- Carries a coffee machine's controls and its brew head, above the capsule drawer.
- Datum: middle of the panel's lower edge, on the body's front plane.
- Side skins end 62.5 mm either side; the drawer's top is 0.5 mm below; the cover's edge is 74.3 mm up.
- Chassis pads face outward 60.7 mm either side. They take 2.9 mm screws from the sides, 16 mm back, 10 and 68 mm up.
- Four controls with 12 mm threaded necks sit 44.5 mm either side, 28 and 52.5 mm up. The upper left is a toggle that must not turn; its neck has a keyway at the top, 1.7 mm wide and 1 mm deep.
- The head is held from behind by two 2.9 mm screws, 10.5 mm either side and 35 mm up. An 8.5 mm coffee tube passes between them and must not touch.
- Earth connection on the left, 46 mm up: push-on 6.3 × 0.8 mm.
- Splashes and daily wiping. 20,000 a year.

The panel is pressed and pushed at all day and has to look clean, so it is polished 304 sheet, 0.8 mm, with all four edges folded back. The side flanges are 22 mm deep to reach the screws 16 mm back, and the side skins then hide them. The top flange is 8 mm and the bottom one 6 mm.

At 123 mm wide it leaves 1 mm to the skin on each side. The control holes are 12.2 mm. In the toggle's hole the die leaves a 1.5 mm wide tab, which enters the keyway and stops the switch from turning when its nut is tightened.

The tube's hole is 9.1 mm, 0.3 mm clear all round, so the panel puts no side load on the tube. The earth spade extends the left flange backward and is blanked with the rest.

CAD program (CadQuery, mm):

```python
"""Front panel."""

import math

import cadquery as cq

RIGHT = cq.Vector(1, 0, 0)
BACK = cq.Vector(0, 1, 0)
UP = cq.Vector(0, 0, 1)
SIDES = (1, -1)
SHEET = 0.8
CORNER_GAP = 0.15  # corners are folded shut, not welded and ground
CLEAR = 3.3
SEAM_Z = 214
PANEL_X = 61.5
PANEL_Z = 140
FLANGE = 22
SPADE_W = 6.3
SPADE_L = 8
SPADE_Z = 186
SWITCH_X = 44.5
SWITCH_Z = (192.5, 168)
SWITCH_D = 12
KEYWAY = (1.7, 1)  # in the toggle's bushing
AXIS_Z = 187.5
PANEL_SCREW_Y, PANEL_SCREWS_Z = 16, (150, 208)
DRAIN = 12.5
SPOUT_Z = AXIS_Z - DRAIN
TUBE_D = 8.5
HEAD_SCREW_X = 10.5
TUBE_HOLE = TUBE_D + 0.6


def fold(corner, out, rise, height, length, leg, t=SHEET):
    """A right-angle bend and its leg. The sheet runs `out` toward the sharp corner, and the leg rises from there."""
    section = cq.Plane(origin=corner, xDir=out, normal=out.cross(rise))
    r = 2 * t
    k = math.sqrt(0.5)
    bend = (
        cq.Workplane(section)
        .moveTo(-r, 0)
        .threePointArc((-r + r * k, r - r * k), (0, r))
        .lineTo(-t, r)
        .threePointArc((-r + (r - t) * k, r - (r - t) * k), (-r, t))
        .close()
        .extrude(length / 2, both=True)
    )
    upright = (
        cq.Workplane(section)
        .center(-t / 2, (r + height) / 2)
        .rect(t, height - r)
        .extrude(leg / 2, both=True)
    )
    return bend.union(upright)


height = SEAM_Z - PANEL_Z
width = 2 * PANEL_X
middle = cq.Vector(0, 0, height / 2)

# the sheet with four edges folded up; the bottom and top cover the two sides
panel = (
    cq.Workplane("XY")
    .box(width - 4 * SHEET, SHEET, height - 4 * SHEET, centered=(True, False, True))
    .translate(middle)
)
for s, end in zip(SIDES, (8, 6)):
    panel = panel.union(
        fold(middle + UP * (s * height / 2), UP * s, BACK, end, width - 4 * SHEET, width)
    )
    panel = panel.union(
        fold(
            middle + RIGHT * (s * PANEL_X),
            RIGHT * s,
            BACK,
            FLANGE,
            height - 4 * SHEET,
            height - 2 * (SHEET + CORNER_GAP),
        )
    )

# earth spade
panel = panel.union(
    cq.Workplane("XY")
    .box(SHEET, SPADE_L, SPADE_W, centered=(False, False, True))
    .translate((-PANEL_X, FLANGE, SPADE_Z - PANEL_Z))
)

switch_holes = (
    cq.Workplane("XZ")
    .pushPoints([(s * SWITCH_X, z - PANEL_Z) for s in SIDES for z in SWITCH_Z])
    .circle(SWITCH_D / 2 + 0.1)
    .extrude(-SHEET)
)
key = (  # keys the toggle
    cq.Workplane("XY")
    .box(KEYWAY[0] - 0.2, SHEET, 2, centered=(True, False, False))
    .translate((-SWITCH_X, 0, SWITCH_Z[0] - PANEL_Z + SWITCH_D / 2 - KEYWAY[1] + 0.2))
)
panel = panel.cut(switch_holes.cut(key))

head_holes = (
    cq.Workplane("XZ", origin=(0, 0, SPOUT_Z - PANEL_Z))
    .circle(TUBE_HOLE / 2)
    .pushPoints([(s * HEAD_SCREW_X, 0) for s in SIDES])
    .circle(CLEAR / 2)
    .extrude(-SHEET)
)
panel = panel.cut(head_holes)

screw_holes = (
    cq.Workplane("YZ", origin=(-PANEL_X, 0, 0))
    .pushPoints([(PANEL_SCREW_Y, z - PANEL_Z) for z in PANEL_SCREWS_Z])
    .circle(CLEAR / 2)
    .extrude(2 * PANEL_X)
)
panel = panel.cut(screw_holes)

result = panel
```
